The nose camera of a small drone is tilted by hand and must stay where it is put. It hangs between two supports, one on each side; this is the support. Origin: the tilt axis, with x outward from the drone's centre plane.
- The camera housing has a collar at x 9.9 and a trunnion, 3 mm across, to x 13.5.
- A rubber ring, 3 mm inside with a 1 mm cord, sits on the trunnion and should give 5 to 15 mN m of friction.
- The nose's flat underside is 9.9 mm above the axis. A 1.4 mm tapping screw comes down through it at x 11.6, between two ribs 6.2 mm apart and 1.2 mm deep.
- A folded rotor guard passes at x 21.5, and the floor is 13 mm below the axis.
- 400,000 a year, left and right together.

Friction comes from squeezing the rubber ring, so its groove sets the design. The groove leaves 0.82 mm for the 1 mm cord, an 18% squeeze; the torque that results is to be tested. Beyond it, a 3.2 mm bore carries the trunnion.

The body is a round boss, 12.2 mm across at its widest and 5.4 mm long. It ends at x 15.4, well inside the folded guard. A stem of 3.2 × 6 mm rises to the nose and fits between the ribs with 0.1 mm a side, so one screw holds it without letting it turn. The pilot hole is 1.1 mm across and 4.5 mm deep.

An annular groove from the inner face cores out the thick boss, which would otherwise sink as it cools. Groove and bore both end 4.2 mm from the inner face, which leaves an end wall of 1.2 mm and 0.7 mm of room beyond the trunnion. That sets the boss's length: at 7.8 mm, its outer 3.6 mm would stay solid around the bore, about 3.2 mm thick, and sink. The part is ABS, injection moulded along the tilt axis, with one slide for the pilot. It is symmetrical fore and aft, so one mould serves both sides.

The part in build123d (millimetres):

```python
"""Camera cheek. The left one, with x = 0 on its inner face; turned about z it is the right one."""

from math import radians, tan
from build123d import *

WALL, THIN, RIB = 1.2, 1.0, 0.9
DRAFT = 1.0
PILOT_D = 1.1
JOURNAL_PLAY = 0.2
CHIN_ROWS = [(23, [(11.5, -63), (17.3, -61.2), (19.6, -58.5), (19, -54), (14.2, -47)]),
             (26, [(11.1, -65.2), (19.5, -61.5), (21.6, -58.6), (21, -53), (14.3, -45.5)]),
             (31, [(10.6, -67.6), (20, -61.9), (22.3, -59), (22.8, -53), (14.4, -44.5)]), (38, [(10.6, -67.9), (20.2, -62), (22.6, -59.1), (25, -52), (14.5, -44)])]
CHIN_Z = CHIN_ROWS[0][0]
TILT_Z = 13.1
TRUNNION_D = 3
RING_CORD = 1
CHEEK_STEM = (3.2, 6)
CHEEK_PILOT_L = 4.5
CHEEK_PROFILE = [(0, 5.6), (0.5, 6.1), (2.4, 6.1), (3.2, 5.5), (4.9, 5.4), (5.4, 4.9)]


def figure(points):
    """A polygon; a third number rounds its corner."""
    area = sum(a[0] * b[1] - a[1] * b[0] for a, b in zip(points, [*points[1:], points[0]]))
    with BuildSketch() as sketch:
        Polygon(*[p[:2] for p in (points if area > 0 else points[::-1])], align=None)
        for x, y, radius in (p for p in points if len(p) > 2):
            fillet(sketch.vertices().sort_by_distance((x, y, 0))[0], radius)
    return sketch.sketch


def rect(x0, x1, y0, y1, corner=0):
    return figure([(x, y, corner) if corner else (x, y) for x, y in ((x0, y0), (x1, y0), (x1, y1), (x0, y1))])


def slab(sketch, z0, z1, draft=0, mode=Mode.ADD, plane=Plane.XY):
    """The sketch extruded from z0 to z1, toward which it narrows by the draft."""
    level = plane.offset(z0) if z1 > z0 else Plane(plane.offset(z0).origin, plane.x_dir, -plane.z_dir)
    faces = [f if f.normal_at().dot(level.z_dir) > 0 else -f for f in (plane.offset(z0) * face for face in sketch.faces())]
    return extrude(faces, abs(z1 - z0), dir=level.z_dir, taper=draft, mode=mode)


def turned(profile, places=((0, 0),), mode=Mode.ADD, plane=Plane.XY):
    """A profile (radius, height) revolved about each place."""
    with BuildPart() as one:
        revolve(Plane.XZ * figure(profile), Axis.Z)
    solids = [plane * one.part.solid().moved(Location((x, y, 0))) for x, y in places]
    return add(solids, mode=mode) if BuildPart._get_context(log=False) else Part(solids)


def pins(places, d, z0, z1, draft=0, mode=Mode.ADD, plane=Plane.XY):
    """Round posts or holes, d across at z0, that narrow toward z1 by the draft."""
    return turned([(0, z0), (d / 2, z0), (d / 2 - slope(abs(z1 - z0), draft), z1), (0, z1)], places, mode, plane)


def slope(height, angle=DRAFT):
    return height * tan(radians(angle))


top, length = CHIN_Z - TILT_Z, CHEEK_PROFILE[-1][0]
gland, bore = TRUNNION_D / 2 + RING_CORD * 0.82, (TRUNNION_D + JOURNAL_PLAY) / 2
with BuildPart() as cheek:
    turned([(0, 0), *((r, x) for x, r in CHEEK_PROFILE), (0, length)], plane=Plane.YZ)
    slab(rect(0, CHEEK_STEM[0], -CHEEK_STEM[1] / 2, CHEEK_STEM[1] / 2), 0, top)
    turned([(0, 0), (gland + 0.2, 0), (gland, 0.2), (gland, RING_CORD + 0.4), (bore, RING_CORD + 0.4), (bore - slope(3), length - WALL), (0, length - WALL)],
           mode=Mode.SUBTRACT, plane=Plane.YZ)
    turned([(gland + RIB, 0), (CHEEK_PROFILE[0][1] - THIN, 0), (CHEEK_PROFILE[0][1] - THIN - 0.3, length - WALL), (gland + RIB + 0.1, length - WALL)],
           mode=Mode.SUBTRACT, plane=Plane.YZ)  # cored out, as deep as the bore
    pins([(CHEEK_STEM[0] / 2, 0)], PILOT_D, top - CHEEK_PILOT_L, top, mode=Mode.SUBTRACT)

result = cheek.part
```
